- The shell that ties a wearer's left shin to a powered leg frame. It goes round the front; the leg enters from behind.
- Datum: the shin's axis at mid-height of the shell.
- Shin: about 114 mm across, with 5 mm of foam between it and the shell.
- Mount: a flat plate ahead of the shin, its face 55.9 mm from the axis. Four M4 threads, 18 mm to each side, 32 mm above and 26 mm below the datum.
- A 38 mm strap closes the back; each half is riveted on with two 4 mm rivets, 22 mm apart.
- Load: up to 1.1 kN fore and aft, at the knee's peak torque.
- No screw head may press on the shin.
- Two a year.

For two a year a moulded or laid-up shell would not pay for its form. I cut 3 mm 6061-T6 sheet by laser, with no tool of its own, and roll it.

The inside radius is 62 mm, the shin plus its foam. The shell wraps about 200°, round the front and both sides, and leaves the back open for the leg. It is 90 mm high, to spread the load and to cover both rows of screws.

A round shell would touch the flat mount on one line only. Its front is therefore flattened over 47 mm, between bends of 28 mm radius. That is just enough for the screws at ±18 mm with their 9 mm heads.

The four holes are countersunk from inside, so the heads lie flush under the foam. Two rivet holes sit about 12 mm from each end, for the strap. The corners are rounded to 10 mm, and the shell is tumbled and powder coated.

The part in FreeCAD (millimetres):

```python
"""Left shin cuff."""

from math import cos, degrees, radians, sin

import FreeCAD as App
import Part
from FreeCAD import Vector

SUNK = {4: (4.8, 9), 5: (5.8, 11.2), 6: (6.6, 13.5)}  # hole and countersink for ISO 10642


def polar(r, angle, centre=Vector(0, 0, 0)):
    return centre + Vector(r * cos(radians(angle)), r * sin(radians(angle)), 0)


def grid(us, vs):
    return [(u, v) for u in us for v in vs]


CUFF_EARS = grid((-18, 18), (32, -26))
SHIN_CUFF = dict(r=62, wall=3, high=90, arc=(-168, 35), facing=-90, corner=28, turn=52, rivets=(-11, 11))
CUFF_LEAD = 5
STRAP_LAP, RIVET_D = 24, 4


def sunk_hole(m, depth, at, way):
    """A countersunk hole, from a place on the face into the wall."""
    hole, head = SUNK[m]
    return [Part.makeCylinder(hole / 2, depth, at, way),
            Part.makeCone(head / 2, hole / 2, (head - hole) / 2, at, way)]


def cuff_shell(spots, m, r, wall, high, arc, facing, corner, turn, rivets):
    """Its screws lie flush inside it."""
    first, last = facing - turn, facing + turn
    # centres of the bends on either side of the flat
    start_bend = polar(CUFF_LEAD, first + 90, polar(r - corner, first))
    end_bend = polar(CUFF_LEAD, last - 90, polar(r - corner, last))

    def bend(radius, start, end, centre=Vector(0, 0, 0)):
        return Part.Arc(*(polar(radius, angle, centre) for angle in (start, (start + end) / 2, end))).toShape()

    def line(start, end):
        return Part.LineSegment(start, end).toShape()

    def face_line(side):
        """The line that runs this far outside the shell's inner face."""
        return [
            bend(r + side, arc[0], first),
            line(polar(r + side, first), polar(corner + side, first, start_bend)),
            bend(corner + side, first, facing, start_bend),
            line(polar(corner + side, facing, start_bend), polar(corner + side, facing, end_bend)),
            bend(corner + side, facing, last, end_bend),
            line(polar(corner + side, last, end_bend), polar(r + side, last)),
            bend(r + side, last, arc[1]),
        ]

    start, end = [line(polar(r, angle), polar(r + wall, angle)) for angle in arc]
    profile = Part.Face(Part.Wire([*face_line(0), end, *reversed(face_line(wall)), start]))
    profile.translate(Vector(0, 0, -high / 2))
    shell = profile.extrude(Vector(0, 0, high))

    # round the four corners at the ends
    corners = [polar(r + wall / 2, angle) + Vector(0, 0, z) for angle in arc for z in (-high / 2, high / 2)]
    shell = shell.makeFillet(10, [e for e in shell.Edges if any(e.CenterOfMass.distanceToPoint(p) < 1e-3 for p in corners)])

    holes = []
    inset = degrees(STRAP_LAP / 2 / r)
    for angle in (arc[0] + inset, arc[1] - inset):
        for z in rivets:
            holes.append(Part.makeCylinder((RIVET_D + 0.1) / 2, 2 * wall, polar(r - wall / 2, angle) + Vector(0, 0, z), polar(1, angle)))
    middle = polar(corner, facing, (start_bend + end_bend) * 0.5)
    for u, z in spots:
        holes += sunk_hole(m, 2 * wall, polar(u, facing + 90, middle) + Vector(0, 0, z), polar(1, facing))
    return shell.cut(holes)


result = cuff_shell(CUFF_EARS, 4, **SHIN_CUFF)
Part.show(result)
```
